A small quadcopter stands on the button heads of its belly screws. In the middle those heads sit under a plate 2.5 mm thick, fixed below the deck. At the nose there is nothing below the deck yet, so the nose screws would hang 2.5 mm too high. Please design the piece that brings them level.

Origin at the aircraft's centre, x toward the tail. Two M3 screws at (−67.5, ±16) pass up through your part and the deck into posts; their heads are 5.7 mm across. Two plates that hold the camera have tabs in deck slots centred at (−74, ±10.75), each slot 4.6 × 2.65 mm. Cover these from below, so that grit and grass stay out.

Don't stand out beyond the deck: its front edge is at x = −80 in the middle and −83.5 at the two horns, and its sides are at y = ±21. A deck window starts at x = −60 and must stay open. Landings load the part with a 2.9 kg aircraft. Yearly need: 12,000.

Thickness comes first: 2.5 mm puts the nose screws level with those under the middle of the aircraft. Phenolic laminate of that gauge, routed flat, is enough, because the plate is only squeezed between screw heads and deck.

Two pads surround the 3.2 mm screw holes. The nearest edge is about 4.7 mm from a hole's centre, so the whole 5.7 mm head bears on the plate. A bridge 9 mm wide, from x = −80 to −71, joins the pads, so that the lip goes on as one piece and can't turn about a screw. The pads and the bridge together also close both tab slots from below.

The front and the sides follow the deck's edge, so nothing catches in grass. The rear edge is cut back in a broad notch, which saves material and ends short of the deck's window.

The model, in build123d:

```python
"""Nose lip."""

import math
from build123d import *

PLATE = 2.5
M3_CLEAR = 3.2
NOSE_POST = (-67.5, 16)
NOSE_EDGE = [(-80, 6.5, 1.2), (-83.5, 8.5, 1.2), (-82, 16, 8), (-72, 21, 10), (-64, 20.5, 4)]
NOSE_LIP_EDGE = [*NOSE_EDGE, (-61.5, 13, 2), (-71, 6, 4)]


def outline(corners):
    """A face through the corners (x, y, radius), each rounded by its radius."""
    points, rounds = [Vector(x, y) for x, y, _ in corners], []
    for k, (at, corner) in enumerate(zip(points, corners)):
        back, on = (points[k - 1] - at), (points[(k + 1) % len(points)] - at)
        half = math.radians(back.get_angle(on)) / 2
        rounds.append([at, back.normalized(), on.normalized(), half, corner[2] / math.tan(half) if half < 1.55 else 0])
    for a, b in zip(rounds, rounds[1:] + rounds[:1]):  # two rounds share a short side
        if (share := (a[4] + b[4]) / ((a[0] - b[0]).length - 0.05)) > 1:
            a[4], b[4] = a[4] / share, b[4] / share
    edges = []
    for (at, back, on, half, cut), after in zip(rounds, rounds[1:] + rounds[:1]):
        if cut:
            middle = at + (back + on).normalized() * cut * (1 - math.sin(half)) / math.cos(half)
            edges.append(Edge.make_three_point_arc(at + back * cut, middle, at + on * cut))
        edges.append(Edge.make_line(at + on * cut, after[0] + after[1] * after[4]))
    face = Face(Wire(edges))
    return face if face.normal_at().Z > 0 else -face


def other_side(corners):
    return [(x, -y, r) for x, y, r in reversed(corners)]


def both_sides(half):
    return [*half, *other_side([c for c in half if c[1]])]


def pair(x, y):
    return [(x, y), (x, -y)]


edge = NOSE_LIP_EDGE
post = NOSE_POST

with BuildPart() as plate:
    with BuildSketch():
        add(outline(both_sides(edge)))
        with Locations(*pair(*post)):
            Circle(M3_CLEAR / 2, mode=Mode.SUBTRACT)
    extrude(amount=PLATE)

result = plate.part
```
